Two identical pieces, meeting on a centre plane, form the head that carries a gripper's jaws; 1,600 are needed a year. Heights run forward from the joint with the body, which is 36 x 39.5 mm plus a 6 mm crown on one side. Two 5 x 20 mm dowel pins at 15 mm, 12 mm either side of the axis, carry jaws 13.5 mm wide with hubs of 5 mm radius, and one pin end can see 375 N. The jaws' inner faces come within 17.4 mm of the axis at the front. An 8 mm rod on the axis carries a 4 x 14 mm cross pin between 14.4 and 17.6 mm, which must not escape sideways. At the joint sit a guide flange, 32 x 2 mm, a bush flange of 16 mm to be retained, and a 3 mm dowel standing out 3.5 mm, 19.5 mm off axis at 60° to the pivots' direction. M3 x 30 screws on a 27 mm square need 7 mm in the body.

Because the head splits on the centre plane, each piece can be milled from the open side, and the pivot holes can be blind. I use 6061, anodised because the steel hubs slide on it. Half the jaw slot is 6.8 mm deep, which leaves the jaws 0.1 mm of side play.

The pivot holes are reamed 0.02 mm under the pin, so the pins also hold the halves together. Pockets lighten the cheek to a 1.5 mm skin and leave lands for the hubs. A rib between them stands 0.8 mm off the cross pin's end and keeps it in.

The 32.15 mm recess centres on the guide flange, and the 13 mm rod hole retains the bush. The dowel has a radial slot, so it only sets the angle. Screw heads sit 3.5 mm deep, which puts 7 mm of thread in the body. A 1.7 mm bridge spaces the cheeks at the front, with half of a 3 mm grease hole on the seam.

The part in CadQuery (millimetres):

```python
"""Head half.

Z = 0 is the joint face and Z points back into the body, so the brief's heights are negative here. X = 0 is the seam.
"""

import math
import cadquery as cq

LEAD_IN = 0.3
REAM_STOCK = 0.2
REAM_ROOM = 0.6
PRESS = 0.02
BODY_W = 36
BODY_D = 39.5
EDGE_R = 1
HEAD_SPAN, HEAD_L, FLARE_L, HEAD_R = 52, 26.5, 9.5, 5.5
BASE_T, SEAM_BREAK = 6.5, 0.2
BRIDGE_L, BRIDGE_T, BRIDGE_SINK, BRIDGE_R = 33, 1.7, 0.8, 0.7  # spaces the cheeks, set back between the jaws
GREASE_HOLE_D = 3
ROD_CLEAR_D = 13  # its rim traps the bush
POCKET_FLOOR, POCKET_Z, POCKET_W, POCKET_L, POCKET_R = 16.5, -9.5, 16, 11, 3.2
CROSS_POCKET_W, CROSS_POCKET_L, FRONT_POCKET_Z = 21, 6.4, -20.6
RIB_X, RIB_WAY_W = 7.8, 6  # the rib between the pockets shuts the drive pin in, and clears the longest that ISO 8734 allows
SIDE_POCKET_Y, SIDE_POCKET_Z, SIDE_POCKET_W, SIDE_POCKET_L = 20.6, -15.5, 7.6, 16
SCREW_PITCH = 27
SCREW_CLEAR_D = 3.4
SCREW_CBORE_D = 6.5
SCREW_CBORE_DEPTH = 3.5
DOWEL_R = 19.5
DOWEL_ANGLE = 60
DOWEL_SLOT_W, DOWEL_SLOT_L, DOWEL_SLOT_DEPTH = 3.1, 3.7, 4.5
JAW_W = 13.5
SIDE_PLAY = 0.1
LEVER = 12
PIVOT_Z = -15
PIVOT_D, PIVOT_L, PIVOT_END_PLAY = 5, 20, 0.3  # ISO 8734
FLANGE_D = 32
FLANGE_T = 2
FLANGE_PLAY = 0.15
FLANGE_END_PLAY = 0.15
CHEEK_X = (JAW_W + SIDE_PLAY) / 2
PIVOT_FLOOR = PIVOT_L / 2 + PIVOT_END_PLAY / 2
SCREWS = [(sx * SCREW_PITCH / 2, sy * SCREW_PITCH / 2) for sx, sy in ((1, 1), (1, -1), (-1, -1), (-1, 1))]
DOWEL = (DOWEL_R * math.cos(math.radians(DOWEL_ANGLE)), DOWEL_R * math.sin(math.radians(DOWEL_ANGLE)))
CROSS_POCKETS = (POCKET_Z + (POCKET_L - CROSS_POCKET_L) / 2, FRONT_POCKET_Z)
BRIDGE_Z = BRIDGE_SINK + BRIDGE_T - HEAD_L
RECESS_D, RECESS_DEPTH = FLANGE_D + FLANGE_PLAY, FLANGE_T + FLANGE_END_PLAY


def turned(points):
    """Revolved about Z from (radius, z) points."""
    return cq.Workplane("XZ").polyline(points).close().revolve(360, (0, 0), (0, 1))


def recess(d, depth):
    """A shallow flat-bottomed seat with its lead-in."""
    r = d / 2
    return turned([(0, 0), (r + LEAD_IN, 0), (r, -LEAD_IN), (r, -depth), (0, -depth)])


def reamed_hole(d, depth):
    """Reamed to depth; the flat-bottomed pilot goes a little further."""
    r, pilot_r = d / 2, (round(d) - REAM_STOCK) / 2
    end = depth + REAM_ROOM
    return turned(
        [(0, 0), (r + LEAD_IN, 0), (r, -LEAD_IN), (r, -depth), (pilot_r, -depth), (pilot_r, -end), (0, -end)]
    )


def head_blank():
    """Drawn as seen along the pivots: Y across, Z up."""
    y0, y1 = BODY_D / 2, HEAD_SPAN / 2
    return (
        cq.Workplane("YZ")
        .polyline([(y0, 0), (-y0, 0), (-y1, -FLARE_L), (-y1, -HEAD_L), (y1, -HEAD_L), (y1, -FLARE_L)])
        .close()
        .extrude(BODY_W / 2)
        .edges("|X and (not >Z)")
        .fillet(HEAD_R)
    )


half = head_blank()
half = half.faces(">X").edges("not >Z").fillet(EDGE_R)
half = half.faces("<X").edges().chamfer(SEAM_BREAK)

# Half of the jaw slot, round the bridge
bridge = (
    cq.Workplane("YZ")
    .center(0, BRIDGE_Z - BRIDGE_T / 2)
    .rect(BRIDGE_L, BRIDGE_T)
    .extrude(CHEEK_X)
    .edges("|X")
    .fillet(BRIDGE_R)
)
jaw_slot = cq.Workplane("YZ").center(0, -BASE_T - HEAD_L / 2).rect(2 * HEAD_SPAN, HEAD_L).extrude(CHEEK_X)
half = half.cut(jaw_slot.cut(bridge))

# Pockets in the cheek, on both sides of the lands that guide the jaws' hubs
pocket = (
    cq.Workplane("YZ")
    .center(0, POCKET_Z)
    .rect(POCKET_W, POCKET_L)
    .extrude(POCKET_FLOOR)
    .edges("|X")
    .fillet(POCKET_R)
)
cross_pockets = (
    cq.Workplane("YZ")
    .pushPoints([(0, z) for z in CROSS_POCKETS])
    .slot2D(CROSS_POCKET_W, CROSS_POCKET_L)
    .extrude(POCKET_FLOOR)
)
side_pockets = (
    cq.Workplane("YZ")
    .pushPoints([(SIDE_POCKET_Y, SIDE_POCKET_Z), (-SIDE_POCKET_Y, SIDE_POCKET_Z)])
    .slot2D(SIDE_POCKET_L, SIDE_POCKET_W, 90)
    .extrude(POCKET_FLOOR)
)
half = half.cut(pocket.union(cross_pockets)).cut(side_pockets)

# Way for the drive pin's end, across the rib
rib_way = (
    cq.Workplane("YZ")
    .center(0, (POCKET_Z + FRONT_POCKET_Z) / 2)
    .rect(RIB_WAY_W, POCKET_Z - FRONT_POCKET_Z)
    .extrude(RIB_X)
)
half = half.cut(rib_way)

# Blind pivot holes: both pins are pressed into both halves
pivot_hole = reamed_hole(PIVOT_D - PRESS, PIVOT_FLOOR - CHEEK_X).rotate((0, 0, 0), (0, 1, 0), -90)
for y in (LEVER, -LEVER):
    half = half.cut(pivot_hole.translate((CHEEK_X, y, PIVOT_Z)))

# Base: recess that centres on the guide's flange, way for the rod, slot for the dowel
half = half.cut(recess(RECESS_D, RECESS_DEPTH))
half = half.cut(cq.Workplane("XY").circle(ROD_CLEAR_D / 2).extrude(-BASE_T))
half = half.cut(
    cq.Workplane("XY")
    .pushPoints([DOWEL])
    .slot2D(DOWEL_SLOT_L, DOWEL_SLOT_W, DOWEL_ANGLE)
    .extrude(-DOWEL_SLOT_DEPTH)
)
dowel_rim = cq.selectors.BoxSelector(
    (DOWEL[0] - DOWEL_SLOT_L, DOWEL[1] - DOWEL_SLOT_L, -0.1),
    (DOWEL[0] + DOWEL_SLOT_L, DOWEL[1] + DOWEL_SLOT_L, 0.1),
    boundingbox=True,
)
half = half.edges(dowel_rim).chamfer(LEAD_IN)

# Front: counterbored screws, and half of the grease hole
front = cq.Workplane(cq.Plane(origin=(0, 0, -HEAD_L), xDir=(1, 0, 0), normal=(0, 0, -1)))
half = half.cut(front.circle(GREASE_HOLE_D / 2).extrude(-(BRIDGE_SINK + BRIDGE_T)))
half = (
    half.copyWorkplane(front)
    .pushPoints(SCREWS[:2])
    .cboreHole(SCREW_CLEAR_D, SCREW_CBORE_D, SCREW_CBORE_DEPTH)
)

result = half
```
